A robot's computer and its small electronics need a common base that keeps the tracks' shaking away from them and comes out of the hull as one unit.

- It stands on four rubber mounts, 15 mm high with M4 threads, at ±155 mm across and ±75 mm along from their common middle.
- Computer: 115 × 110 mm, 0.56 kg, four M4 from below, 80 mm square.
- Controller board: 160 × 90 mm, on 12 mm standoffs, four M3 at 150 × 80 mm.
- Radio: 76 × 44 mm, two M4, 56 mm apart.
- Inertial unit: 36 × 36 mm, two M4 at opposite corners of a 20 mm square.
- Together they weigh about 0.8 kg. Jolts reach 5 g.
- Free floor: 355 × 220 mm. Plugs are reached from above.
- The hull is sealed and dry. 12 a year.

Everything is screwed from below or stands on standoffs, so a flat sheet will do. I laser-cut it from 2 mm 5052, with no bends. At 330 × 170 mm it reaches 10 mm past the mounts on each side.

The computer fills one end. The board lies beside it, and the radio and the inertial unit share the strip in front of the board. No unit covers another, so every plug is reached from above.

Windows under the board and the computer save about 70 g. The sheet round them is where it bends most. If the whole 0.8 kg pulled at mid-span at 5 g, 40 N × 310 / 4 = 3.1 N m would act on the 100 mm of sheet beside the larger window. That is 46 MPa, and the computer's case stiffens its end further.

The corners are rounded by 8 mm, so they don't catch cables when the tray is lifted out.

CAD program (FreeCAD, mm):

```python
"""Electronics tray."""

import FreeCAD as App
import Part
from FreeCAD import Vector

SIDES = (-1, 1)  # left, right
CLEAR = {3: 3.4, 4: 4.5, 5: 5.5, 6: 6.6, 8: 9, 12: 13.5}  # clearance holes
SHEET = 3
THIN = 2
FLOOR_Z = 112
INSIDE_Z = FLOOR_Z + SHEET
TRAY, TRAY_AT, BUFFER = (330, 170), (-50, 215), (15, 15)
TRAY_Z = INSIDE_Z + BUFFER[1]
TRAY_WINDOWS = [(134, 70), (64, 64)]  # under the board and the computer
TRAY_FEET = [(TRAY_AT[0] + s * (TRAY[0] / 2 - 10), TRAY_AT[1] + t * (TRAY[1] / 2 - 10)) for s in SIDES for t in SIDES]
BOARD_AT = (15, 240)
BOARD_HOLES = (150, 80)
BOARD_SCREWS = [(BOARD_AT[0] + s * BOARD_HOLES[0] / 2, BOARD_AT[1] + t * BOARD_HOLES[1] / 2) for s in SIDES for t in SIDES]
UNITS = {
    "driver": ((70, 110, 34), [(-26, -45), (26, 45), (26, -45), (-26, 45)], {"motor": (-18, -42), "STO": (0, -20), "sensor": (18, -42), "power": (-22, 42), "in": (2, 42), "out": (22, 42)}, [(-150, -175), (150, -175), (-185, -35)], INSIDE_Z),
    "converter": ((60, 75, 30), [(0, -28), (0, 28)], {"in": (18, 28), "computer": (0, 28), "radio": (-18, 28)}, [(-185, 75)], INSIDE_Z),
    "contactor": ((50, 60, 55), [(-16, -20), (16, 20)], {"in": (15, -18), "out": (-15, -18), "coil": (18, 20), "mirror": (-18, 20)}, [(192, -60)], INSIDE_Z),
    "block": ((56, 90, 24), [(0, -35), (0, 35)], {"plus": (0, -37), "minus": (-20, 5), "left": (-20, -20), "right": (20, -20), "shoulder": (20, 5), "drive": (-20, 36), "board": (20, 36)}, [(197, 45)], INSIDE_Z),
    "fuse": ((34, 70, 24), [(0, -25), (0, 25)], {"in": (0, -24), "out": (0, 24)}, [(170, 160)], INSIDE_Z),
    "charge": ((24, 50, 24), [(0, -15), (0, 15)], {"in": (0, -16), "out": (0, 16)}, [(135, 165)], INSIDE_Z),
    "computer": ((115, 110, 45), [(-40, -40), (40, 40), (40, -40), (-40, 40)], {"power": (-45, -45), "head": (-20, -45), "camera": (0, -45), "radio": (25, -45), "inertial": (45, -45), "link": (45, 40)}, [(-135, 215)], TRAY_Z + THIN),
    "radio": ((76, 44, 20), [(-28, 0), (28, 0)], {"data": (-28, -12), "power": (-8, -12), "left": (8, 12), "right": (28, 12)}, [(45, 160)], TRAY_Z + THIN),
    "inertial": ((36, 36, 20), [(-10, -10), (10, 10)], {"data": (0, 0)}, [(-30, 160)], TRAY_Z + THIN),
}
TRAY_UNIT_SCREWS = [(x + a, y + b) for _, holes, _, places, z in UNITS.values() if z == TRAY_Z + THIN for x, y in places for a, b in holes]


def rounded_plate(width, depth, radius, x=0, y=0):
    plate = Part.makeBox(width, depth, THIN, Vector(x - width / 2, y - depth / 2, 0))
    return plate.makeFillet(radius, [e for e in plate.Edges if e.BoundBox.ZLength > THIN / 2])


tray = rounded_plate(*TRAY, 8)
cutters = []
for (x, y), window in zip((BOARD_AT, *UNITS["computer"][3]), TRAY_WINDOWS):
    cutters.append(rounded_plate(*window, 8, x - TRAY_AT[0], y - TRAY_AT[1]))
for m, points in ((4, TRAY_FEET + TRAY_UNIT_SCREWS), (3, BOARD_SCREWS)):
    for x, y in points:
        cutters.append(Part.makeCylinder(CLEAR[m] / 2, THIN, Vector(x - TRAY_AT[0], y - TRAY_AT[1], 0)))

result = tray.cut(cutters)
Part.show(result)
```
